- End cover of a drive wheel. It takes the reducer's torque to the hub and keeps grease in.
- Datum: the hub's outer end face; distances run outward.
- Hub: bore 260 (less 0.04), eight M10 threads on a 280 circle.
- The tyre's steel band, 300 to 310 across, ends level with that face and must not creep out.
- Inside, a lock nut 220 across reaches 15 out, and the fixed shaft 18.
- The reducer's output has a shoulder at 19, then splines 8 × 62 × 72 up to 54. It must float 3 mm, so that only the wheel bearings locate the hub.
- Torque: 2,100 N m peak, both ways.
- Wet floors; 40 a year.

One turned piece of C45 does four jobs here.

- **Centring:** a 259.76 mm spigot enters the hub by 10 mm and carries an O-ring groove.
- **Holding the tyre:** the flange is 310 across, so it covers the end of the steel band.
- **Clearance:** the cap is 232 inside, which clears the 220 lock nut. Its end wall begins at 22 mm, 3 beyond the output's shoulder, so the splines can float.
- **Torque:** a 110 mm boss gives the broached splines 32 mm of length. At peak, 2,100 / 0.0335 = 63 kN spreads over about 1,250 mm², or 50 MPa.

Eight M10 screws of grade 10.9 pass the torque on by friction. At about 40 kN each, 320 kN × 0.15 × 0.14 m = 6.7 kN m, three times the peak. The boss ends in an 80 mm recess for a bought plug. The splines run right through, so they can be broached in one pull.

CAD program (build123d, mm):

```python
"""Drive cap. Closes the bearings, shuts the tyre's band in, and takes the reducer's torque to the hub through greased splines that float 3 each way, so only the wheel bearings locate the hub. z = 0 is the wheel's middle: the hub's outer end face lies at z = -70, and outward is -z."""

from collections import namedtuple
from math import cos, radians, sin
from build123d import *

Bearing = namedtuple("Bearing", "bore outside width cup")
WHEEL_BEARING = Bearing(190, 260, 45, 34)  # 32938
Ring = namedtuple("Ring", "bore outside width")
CAP_PLUG = Ring(0, 80, 8)
LARGE_FIT = 0.2
PRESS = 0.04  # grip on bearing rings
CLEAR = {3: 3.4, 4: 4.5, 5: 5.5, 6: 6.6, 8: 9, 10: 11, 12: 13.5, 16: 17.5, 20: 22}
TREAD = 20
WHEEL_D = 350
WHEEL_W = 140
BAND_D = WHEEL_D - 2 * TREAD
CAP_X, CAP_T, CAP_D, CAP_OUTSIDE, CAP_BORE, CAP_SPIGOT, CAP_PCD, CAP_SCREWS, CAP_BOSS_D, CAP_BOSS_X = -92, 12, BAND_D, 256, 232, 10, 280, 8, 110, -132
SPLINES = 8
SPLINE_BORE = 62
SPLINE_D = 72
SPLINE_W = 12
O_RING = (255, 3)
RELIEF_W = 4


def polar(radius, angle):
    return radius * cos(radians(angle)), radius * sin(radians(angle))


def circle_of(count, diameter, start=0):
    return [polar(diameter / 2, start + 360 * k / count) for k in range(count)]


CAP_HOLES = circle_of(CAP_SCREWS, CAP_PCD, 22.5)


def half_section(steps, edge=0.5):
    """Half section of a turned piece from its corners (diameter, height), every square outside corner broken by edge."""
    corners = [Vector(d / 2, z) for d, z in steps]
    sense = sum(a.cross(b).Z for a, b in zip(corners, corners[1:] + corners[:1]))
    points = []
    for before, here, after in zip(corners[-1:] + corners, corners, corners[1:] + corners[:1]):
        inward, outward = here - before, after - here
        square = abs(inward.normalized().dot(outward.normalized())) < 0.01
        if edge and square and here.X > 0 and inward.cross(outward).Z * sense > 0 and min(inward.length, outward.length) >= 2 * edge:
            points += [here - inward.normalized() * edge, here + outward.normalized() * edge]
        else:
            points.append(here)
    with BuildSketch(Plane.XZ) as section:
        Polygon(*points, align=None)
    return section.sketch


def ring_section(bore, outside, low, high, edge=0.5):
    return half_section([(bore, low), (outside, low), (outside, high), (bore, high)], edge)


def holes(points, diameter, depth=None):
    """Through holes in the piece that is being built; with a depth, only that far each way."""
    with Locations(*points):
        Hole(diameter / 2, depth)


def spline_outline(z, play=0):
    with BuildSketch(Plane.XY.offset(z)) as outline:
        with PolarLocations(0, SPLINES // 2, angular_range=180):
            Rectangle(2 * SPLINE_D, SPLINE_W - play / 2)
        Circle((SPLINE_D - play) / 2, mode=Mode.INTERSECT)
        Circle((SPLINE_BORE - play) / 2)
    return outline.sketch


def make_drive_cap_blank():
    face, spigot, root = -WHEEL_W / 2, WHEEL_BEARING.outside - PRESS - LARGE_FIT, O_RING[0] + 0.2
    groove, plug = face + (CAP_SPIGOT - RELIEF_W) / 2, CAP_BOSS_X + CAP_PLUG.width
    with BuildPart() as blank:
        revolve(half_section([(SPLINE_BORE, plug), (CAP_PLUG.outside, plug), (CAP_PLUG.outside, CAP_BOSS_X), (CAP_BOSS_D, CAP_BOSS_X), (CAP_BOSS_D, CAP_X - CAP_T), (CAP_OUTSIDE, CAP_X - CAP_T),
                              (CAP_OUTSIDE, face - CAP_T), (CAP_D, face - CAP_T), (CAP_D, face), (spigot, face), (spigot, face + CAP_SPIGOT), (CAP_BORE, face + CAP_SPIGOT), (CAP_BORE, CAP_X),
                              (SPLINE_BORE, CAP_X)], 1), Axis.Z)
        revolve(ring_section(root, spigot + 2, groove, groove + RELIEF_W, 0), Axis.Z, mode=Mode.SUBTRACT)
    return blank.part


with BuildPart() as cap:
    add(make_drive_cap_blank())
    extrude(spline_outline(CAP_BOSS_X), CAP_X - CAP_BOSS_X, mode=Mode.SUBTRACT)
    holes(CAP_HOLES, CLEAR[10])

result = cap.part
```
